A wheeled book bin is lifted from below by a robot's table. Two cross members in its welded steel frame take the lift; this is one of them.

Datum: middle of the member's underside.
- It spans between side members whose inner faces are at ±285 mm.
- The bin's floor lies 20 mm above the datum and is held by 3.5 mm tapping screws at ±150 mm.
- A locating socket, 39.9 mm across and 18 high, enters from below at the middle and ends flush with the underside.
- Lifted: the table supports the underside as far as ±165 mm, while up to 290 N presses down at each end.
- Parked: up to 400 N presses near the middle, and only the ends are held.
- Coated with the frame; 200 a year.

A standard steel tube, 50 × 20 × 2 mm, gives the height, a flat underside for the table and room for the socket inside. It is sawn to 570 mm, drilled and welded between the side members.

The 50 mm width comes from the socket. Its 40 mm hole in the lower wall leaves 5 mm each side, and the 18 mm socket then meets the inside of the upper wall.

Parked is the harder case: 400 × 570 / 4 = 57,000 N mm in the middle, where the hole is. Without counting the socket's help, the section left there has a second moment of about 7600 mm⁴, and the stress is about 106 MPa, against 235 for S235. Lifted, each end is a lever of 120 mm: 290 × 120 = 34,800 N mm. The full tube sees about 20 MPa at the table's edge. Between the edges the member bows up off the table, so the same moment reaches the hole and gives about 65 MPa there.

Two 2.8 mm pilot holes in the upper wall take the tapping screws directly, so the floor needs no nuts.

CAD program (build123d, mm):

```python
"""Bearer, one of the two cross members. Origin in the middle of the tube, 10 above the brief's datum; z runs along the tube, y up."""

from build123d import *

BIN_W = 630
POST = 30
POST_X = BIN_W / 2 - POST
RAIL_H, TUBE_WALL = 20, 2
BEARER_W = 50
SHEET_PILOT = 2.8
TUB_SCREW_X = 150
HANGING = (Align.CENTER, Align.CENTER, Align.MAX)


def drill(face, spots, d, depth):
    with Locations(face), Locations(*spots):
        Cylinder(d / 2, depth, align=HANGING, mode=Mode.SUBTRACT)


def box_tube(w, h, length):
    """Along z, about its middle."""
    with BuildSketch() as section:
        RectangleRounded(w, h, 3)
        RectangleRounded(w - 2 * TUBE_WALL, h - 2 * TUBE_WALL, 3 - TUBE_WALL, mode=Mode.SUBTRACT)
    extrude(section.sketch, length / 2, both=True)


TUBE_TOP, TUBE_BOTTOM = Plane((0, RAIL_H / 2, 0), (0, 0, 1), (0, 1, 0)), Plane((0, -RAIL_H / 2, 0), (0, 0, 1), (0, -1, 0))
SOCKET_D = 40

with BuildPart() as tube:
    box_tube(BEARER_W, RAIL_H, 2 * POST_X)
    drill(TUBE_TOP, [(s * TUB_SCREW_X, 0) for s in (1, -1)], SHEET_PILOT, TUBE_WALL)
    drill(TUBE_BOTTOM, [(0, 0)], SOCKET_D, TUBE_WALL)

result = tube.part
```
